Water for our cannon leaves a riser sideways and must turn back into the elevation swivel. This is the pipe between them, 60 a year.

Take the centre of the swivel's face as datum. That face is 142 mm across, carries its own O-ring and has six 6.6 mm holes on a 130 mm circle, one of them up a 49° slope on the riser's side; their M6 threads start 10 mm behind the face. The riser's square pipe end, 80 bore and 92 outside, is parallel to it, 236 mm away up a 53.6° slope and 16 mm further out. Stay within 220 mm outward of the datum.

Pressure reaches 1.0 MPa at 56 L/s. The jet pushes with 2.5 kN, square to the swivel's axis, along a line that crosses it 176 mm inboard of the face. It stands outdoors in frost, so water must be let out.

Two parallel mouths 236 mm apart call for a half circle of 118 mm radius, the gentlest bend that fits; it reaches 180 mm outward. The 80 mm bore runs on unchanged.

A cored A356 sand casting gives the curve, the flange and a drain boss in one piece, and the alloy welds to the riser's end. The wall is 6 mm. Pressure causes only 7 MPa. The jet matters more: at the worst place, on the upper half, its lever reaches 343 mm, which makes 858 N m. There it twists the pipe: on a polar section modulus of 65,500 mm³ it gives 13 MPa of shear, which counts as 23 MPa of tension.

The swivel end has a flat 12 mm flange. Only five of the six screw places are drilled, since the pipe covers the sixth; their seats are spot-faced.

The boss near the lower mouth takes an M12 × 1.5 plug. Further round the curve and square to the flange's axis, in the plane of the bend, it would leave a pool about 12 mm deep. That would miss the need: the pool would lie across the swivel's joint, where ice can lock it. So the boss stands 41 mm from the swivel's face and points straight down, with its seat 54 mm below the datum and its side filled out to 4 mm past the parting; only about 1 mm stays. Above the plug the core forms a well 16 mm square, so that the drill comes out on a flat, with 12 mm of thread below it. One side of the well faces back to the parting, so the core box needs a loose piece there. The boss clears the spot facer at the nearest screw by 6 mm.

CAD program (FreeCAD, mm):

```python
"""Return bend.

The origin is the centre of the half circle; x points down the slope to the swivel, y outward.
The datum, the centre of the swivel's face, lies at (118, -16, 0).
"""

import math
import FreeCAD as App
import Part
from FreeCAD import Vector


def bearing_to(a, b):
    return math.degrees(math.atan2(b[1] - a[1], b[0] - a[0]))


CLEAR = {3: 3.4, 4: 4.5, 5: 5.5, 6: 6.6, 8: 9, 10: 11, 16: 17}
BORE_R, PIPE_R, FLANGE_R, FLANGE_T, FLANGE_PCD = 40, 46, 71, 12, 130
SLEW_X = 680
TIGHT_R = 60
RISER_Z = 975
LIFT_AT = (820, 785)
LOOP_R = math.dist((SLEW_X, RISER_Z), LIFT_AT) / 2
LOOP_SLOPE = bearing_to((SLEW_X, RISER_Z), LIFT_AT)
PLUG_OUT, PLUG_DROP = 41, 54  # the drain's seat: outward of the datum, and below it
PLUG_BOSS = (6, 53, 42, 4, 15)  # its boss: start and end down the slope from the datum, height above and below the parting, half width
PLUG_WELL, PLUG_THREAD = 16, 12  # the square well in the bore above the plug, and the thread's length below it
SWIVEL_L = 104
LIFT_Y = -TIGHT_R - FLANGE_T - SWIVEL_L  # the elevation swivel's upstream face
LOOP_Y = LIFT_Y - FLANGE_T - 4
WORM_SLOPE = 19

MOUTH_Y = LOOP_Y - LIFT_Y
X, Y, Z = Vector(1, 0, 0), Vector(0, 1, 0), Vector(0, 0, 1)
DOWN = App.Rotation(Y, -LOOP_SLOPE)
PLUG_SEAT_AT = App.Placement(
    Vector(LOOP_R, MOUTH_Y + PLUG_OUT, 0) + DOWN.multVec(Z) * PLUG_DROP, DOWN)  # straight down on the machine


def pierce(shape, places, d, depth):
    """Flat-ended holes from these places down their z: counterbores, and holes through one wall."""
    hole = Part.makeCylinder(d / 2, depth + 1, Vector(0, 0, -depth))
    return shape.cut([hole.transformed(at.toMatrix()) for at in places])


def pipe(r, past=0):
    """A round bar along the centre line, drawn on past both its ends."""
    disc = Part.Face(Part.Wire(Part.makeCircle(r, Vector(LOOP_R, 0, 0), Y)))
    bar = disc.revolve(Vector(0, 0, 0), Z, 180)
    ends = [Part.makeCylinder(r, past - MOUTH_Y, Vector(LOOP_R, MOUTH_Y - past, 0), Y)]
    if past:
        ends.append(Part.makeCylinder(r, past, Vector(-LOOP_R, -past, 0), Y))
    return bar.multiFuse(ends)


def drafted_disc(r, t):
    """A disc that stands across the parting; its top slopes both ways from the parting, for draft."""
    x = LOOP_R - r - 1
    corners = [(0, -r - 1), (0, r + 1), (t, r + 1), (t + 0.02 * r, 0), (t, -r - 1)]
    points = [Vector(x, MOUTH_Y + h, z) for h, z in corners]
    roof = Part.Face(Part.makePolygon(points + points[:1])).extrude(X * (2 * r + 2))
    return roof.common(Part.makeCylinder(r, 2 * t + 3, Vector(LOOP_R, MOUTH_Y, 0), Y))


def flange_blend():
    """The blend behind the flange, with a radius of 3 in its corner."""
    def at(r, h):
        return Vector(LOOP_R, MOUTH_Y + h, r)

    radius = 3
    rim = at(PIPE_R + 11, FLANGE_T)
    corner = at(PIPE_R + 1.5, FLANGE_T + 2.5)
    tail = at(PIPE_R - 2, FLANGE_T + 9)
    to_rim = (rim - corner).normalize()
    to_tail = (tail - corner).normalize()
    half = to_rim.getAngle(to_tail) / 2
    start = corner + to_rim * (radius / math.tan(half))
    end = corner + to_tail * (radius / math.tan(half))
    middle = corner + (to_rim + to_tail).normalize() * (radius / math.sin(half) - radius)
    lines = Part.makePolygon([end, tail, at(0, FLANGE_T + 9), at(0, FLANGE_T), rim, start])
    profile = Part.Wire(lines.Edges + [Part.Arc(start, middle, end).toShape()])
    return Part.Face(profile).revolve(Vector(LOOP_R, 0, 0), Y, 360)


def drain_boss():
    """A square boss with draft both ways from the parting, and a seat that looks straight down."""
    (start, end, high, low, half), y = PLUG_BOSS, PLUG_SEAT_AT.Base.y

    def level(z):
        inset = abs(z) * math.tan(math.radians(1.5))
        x1, x2 = LOOP_R + start + inset, LOOP_R + end - inset
        y1, y2 = y - half + inset, y + half - inset
        return Part.makePolygon([Vector(x1, y1, z), Vector(x2, y1, z), Vector(x2, y2, z), Vector(x1, y2, z), Vector(x1, y1, z)])

    boss = Part.makeLoft([level(-low), level(0), level(high)], True, True)  # past the parting, so that no edge runs along the bend's equator
    below_seat = Part.makeBox(200, 200, 100, Vector(-100, -100, 0))
    return boss.cut(below_seat.transformed(PLUG_SEAT_AT.toMatrix()))


def return_bend_casting():
    bend = pipe(PIPE_R)
    bend = bend.multiFuse([drafted_disc(FLANGE_R, FLANGE_T + 0.5), flange_blend()]).removeSplitter()
    return bend.fuse(drain_boss()).removeSplitter()  # the pattern rounds its foot with a radius of 3


bend = return_bend_casting()
bend = bend.cut(pipe(BORE_R, 2))

# Spot-faced holes for M6 screws
screws, spots = [], []
for k in range(5):
    angle = math.radians(k * 60 + WORM_SLOPE - 90 + LOOP_SLOPE)
    place = Vector(LOOP_R + FLANGE_PCD / 2 * math.cos(angle), MOUTH_Y + FLANGE_T, FLANGE_PCD / 2 * math.sin(angle))
    screws.append(App.Placement(place, App.Rotation(Z, Y)))
    spots.append(App.Placement(place + Y * 1.5, App.Rotation(Z, Y)))
bend = pierce(bend, screws, CLEAR[6], FLANGE_T + 1)
bend = pierce(bend, spots, 11, 1.5)

well = Part.makeBox(PLUG_WELL, PLUG_WELL, 20, Vector(-PLUG_WELL / 2, -PLUG_WELL / 2, -PLUG_THREAD - 20))
bend = bend.cut(well.transformed(PLUG_SEAT_AT.toMatrix()))  # cored; the drill comes out on its flat floor
bend = pierce(bend, [PLUG_SEAT_AT], 12, PLUG_THREAD + 1)  # drain, M12 x 1.5

result = bend.removeSplitter()
Part.show(result)
```
